Inside each wing of a survey aircraft, a spanwise web has to hold the upper and lower skins at their distance, 176 mm behind the leading edge. Measured from the aircraft's centre line, it fits between a root rib that ends at 130 mm and a boom rib that starts at 471 mm. The space between the skins falls from about 31 to 29 mm on the way.

A 3 mm rib crosses it at 300 mm and is slotted from above to its middle. The skins are formed ASA sheet, whose thickness scatters by a few tenths. Suction pulls them apart with about 26 N per metre of web, and the wing sees -10 to 50 °C. Two per aircraft make 300 a year.

Growth picks the material. Over 341 mm, ASA skins change by about 1 mm in 30 K. A plywood or carbon web would hardly move, and its glue lines would have to shear. So the web is ASA too, laser-cut from 1 mm sheet.

The load is tiny. Posts stand about 41 mm apart, and each carries 1 N on 8 mm², so most of the web can go. Eight windows, about 32 mm long and 18 to 20 mm high, leave 5 mm rims along the skins.

The outline leaves 0.4 mm of glue at each skin, which takes up the sheet's scatter. Over the outer 50 mm it leaves only 0.1 mm, so there the skins rest on the web and find their height.

A slot 3.25 mm wide, open from below to mid-height, drops over the crossing rib. It spaces the rib and keeps it upright.

CAD program (OpenSCAD, mm):

```openscad
// Inner middle web.

$fn = 96;

BOND = 0.1;  // glue line
PLY = 3;
ROOT_Y = 120;
TIP_Y = 1110;
ROOT_CHORD = 331;
TIP_CHORD = 295;
WING_THICK = 0.115;
WING_CAMBER = 0.02;
EDGE = 0.45;  // half of the trailing edge's thickness
UPPER_SKIN = 1;
LOWER_SKIN = 0.8;
RIB_BOND = 0.4;
WEB_LAND = 50;  // the skins rest on each web's outer end; elsewhere glue takes up the sheet's scatter
RIB_Y = 300;
ROOT_RIB = 10;
BOOM_RIB = 48;
WEB = 1;  // webs that hold both skins between the ribs
WEB_RIM = 5;
WEB_POST = 8;
WEB_X = 176;
BOOM_Y = 495;

y0 = ROOT_Y + ROOT_RIB + BOND;
y1 = BOOM_Y - BOOM_RIB / 2 - BOND;

// NACA four-digit thickness on a parabolic camber line.
function foil_height(x, chord, side) =
    let (
        u = x / chord,
        half = 5 * WING_THICK * (0.2969 * sqrt(u) - 0.126 * u - 0.3516 * pow(u, 2)
            + 0.2843 * pow(u, 3) - 0.1036 * pow(u, 4))
    )
    chord * (side * half + 4 * WING_CAMBER * u * (1 - u)) + side * EDGE * u;

function chord_at(y) = ROOT_CHORD + (TIP_CHORD - ROOT_CHORD) * (y - ROOT_Y) / (TIP_Y - ROOT_Y);

function skin_depth(side) = side > 0 ? UPPER_SKIN : LOWER_SKIN;

// Height of the inside of the upper (1) or lower (-1) skin.
function under_skin(x, y, side) =
    let (
        z = foil_height(x, chord_at(y), side),
        ahead = foil_height(x + 0.01, chord_at(y), side),
        slope = (ahead - z) / 0.01
    )
    z - side * skin_depth(side) * sqrt(1 + slope * slope);

// Height of the web's upper (1) or lower (-1) edge, clear of the skin on both faces.
function edge(y, side) =
    let (bond = y >= y1 - WEB_LAND ? BOND : RIB_BOND)
    side * (min([for (across = [-WEB / 2, WEB / 2]) side * under_skin(WEB_X + across, y, side)]) - bond);

// [y, length] of the openings between the ribs.
function web_windows() =
    let (ends = [y0, RIB_Y, y1])
    [for (i = [0 : len(ends) - 2])
        let (
            start = ends[i] + WEB_POST / 2,
            length = ends[i + 1] - ends[i] - WEB_POST,
            count = round((ends[i + 1] - ends[i]) / 45)
        )
        for (k = [0 : count - 1])
            [start + length * (k + 0.5) / count, length / count - WEB_POST]];

module oblong(length, width, radius) {
    offset(r = radius) offset(delta = -radius)
        square([length, width], center = true);
}

module web_profile() {
    stations = [
        for (k = [0 : 3]) y0 + (y1 - y0) * k / 4,
        y1 - WEB_LAND - 5,
        y1 - WEB_LAND,
        y1
    ];
    polygon([
        for (y = stations) [y - y0, edge(y, -1)],
        for (i = [len(stations) - 1 : -1 : 0]) [stations[i] - y0, edge(stations[i], 1)]
    ]);
}

module windows() {
    for (w = web_windows()) {
        low = edge(w[0], -1);
        high = edge(w[0], 1);
        translate([w[0] - y0, (low + high) / 2])
            oblong(w[1], round(high - low) - 2 * WEB_RIM, 2);
    }
}

// The web and the rib are halved together.
module rib_slot() {
    z = (under_skin(WEB_X, RIB_Y, 1) + under_skin(WEB_X, RIB_Y, -1)) / 2;
    translate([RIB_Y - y0, z - 20])
        square([PLY + 0.25, 40], center = true);
}

// x runs out along the web, from its inner end.
rotate([90, 0, 0])
    linear_extrude(height = WEB, center = true)
        difference() {
            web_profile();
            windows();
            rib_slot();
        }
```
